Please design the shaft that joins motor bell and propeller on our quadcopter. It turns at up to 9,000 rpm, carries 0.105 N m at peak and lifts with 5 N.

Measure from the underside of the lower bearing, upward. The two bearings have 3 mm bores and span 0 to 4 and 15.5 to 19.5 mm. On the upper one lies a wave washer, 0.15 mm high at work, which pushes the bell cap up with 4 N. The aluminium bell cap is pressed on from 19.65 to 26.5 mm; its bore is 2.97 mm, and an M2.5 set screw meets the shaft at 24.2 mm. The propeller's collet has a 3 mm bore from 27 to 37.2 mm.

Below the lower bearing come a 0.5 mm shim and a DIN 6799 clip, size 2.3 and 0.6 mm thick, which hold the rotor in. There is a 4 mm deep open hole below for the end. For service the bell must lift out by hand once the clip is off. Quantity: 16,000 a year.

One diameter has to do two jobs: slide through both bearings by hand and hold in the cap. Ground to 2.99 mm, it has 0.01 mm of play in the bearings and 0.02 mm of interference in the cap.

I choose 420 stainless steel, which hardens and stands damp air. Ends and clip groove are turned soft; the diameter and the flat are ground after hardening.

The shaft is 39 mm long, from -2.5 to 36.5 mm, so about 9.5 mm lies in the collet. The groove is 2.3 mm in diameter and 0.65 mm wide, just under the shim, with 1.35 mm of steel below it to carry the lift and the wave washer's push, 9 N together. That push holds the clip against the groove's lower side, so in use the shaft sits 0.05 mm higher than drawn. The cap must therefore be pressed on with its underside 20.75 mm above that side, or the washer loses push.

A flat 4 mm long and 0.3 mm deep gives the set screw a positive seat. Counting only the 2.69 mm circle left there, peak torque gives 16 × 105/(π × 2.69³) = 27 MPa. Both ends have 0.3 mm chamfers for entry.

The model, in build123d:

```python
"""Motor shaft."""

from build123d import *

TUBE_TOP = 19.5
LEAD_IN = 0.3
SHAFT_D = 3
SHAFT_PLAY = 0.01  # off the shaft: it slides through both inner rings by hand, and the bell lifts off once the clip is out
SHIM_T = 0.5
GROOVE_D = 2.3
GROOVE_W = 0.65
WAVE_H = 0.15
WAVE_SEAT_H = 0.35
CAP_Z = TUBE_TOP + WAVE_H + WAVE_SEAT_H
SET_SCREW_Z = 4.2
FLAT_DEPTH = 0.3
FLAT_L = 4
SHAFT_BOTTOM = -2.5
SHAFT_TOP = 36.5


def rounded(corners, plane=Plane.XY):
    """A face through corners (u, v, radius)."""
    with BuildSketch() as sketch:
        with BuildLine():
            Polyline(*[c[:2] for c in corners], close=True)
        make_face()
        for u, v, radius in corners:
            if radius:
                fillet(sketch.vertices().sort_by_distance((u, v, 0))[0], radius)
    return plane * sketch.sketch


def spun(corners):
    """The solid of an outline (radius, z) about Z."""
    with BuildPart() as part:
        revolve(rounded([(*c, 0)[:3] for c in corners], Plane.XZ), axis=Axis.Z)
    return part.part


r, c = (SHAFT_D - SHAFT_PLAY) / 2, LEAD_IN
with BuildPart() as shaft:
    add(spun([(0, SHAFT_BOTTOM), (r - c, SHAFT_BOTTOM), (r, SHAFT_BOTTOM + c), (r, -SHIM_T - GROOVE_W), (GROOVE_D / 2, -SHIM_T - GROOVE_W), (GROOVE_D / 2, -SHIM_T),
              (r, -SHIM_T), (r, SHAFT_TOP - c), (r - c, SHAFT_TOP), (0, SHAFT_TOP)]))
    with Locations((SHAFT_D / 2, 0, CAP_Z + SET_SCREW_Z)):  # flat for the set screw
        Box(2 * FLAT_DEPTH, SHAFT_D, FLAT_L, mode=Mode.SUBTRACT)

result = shaft.part
```
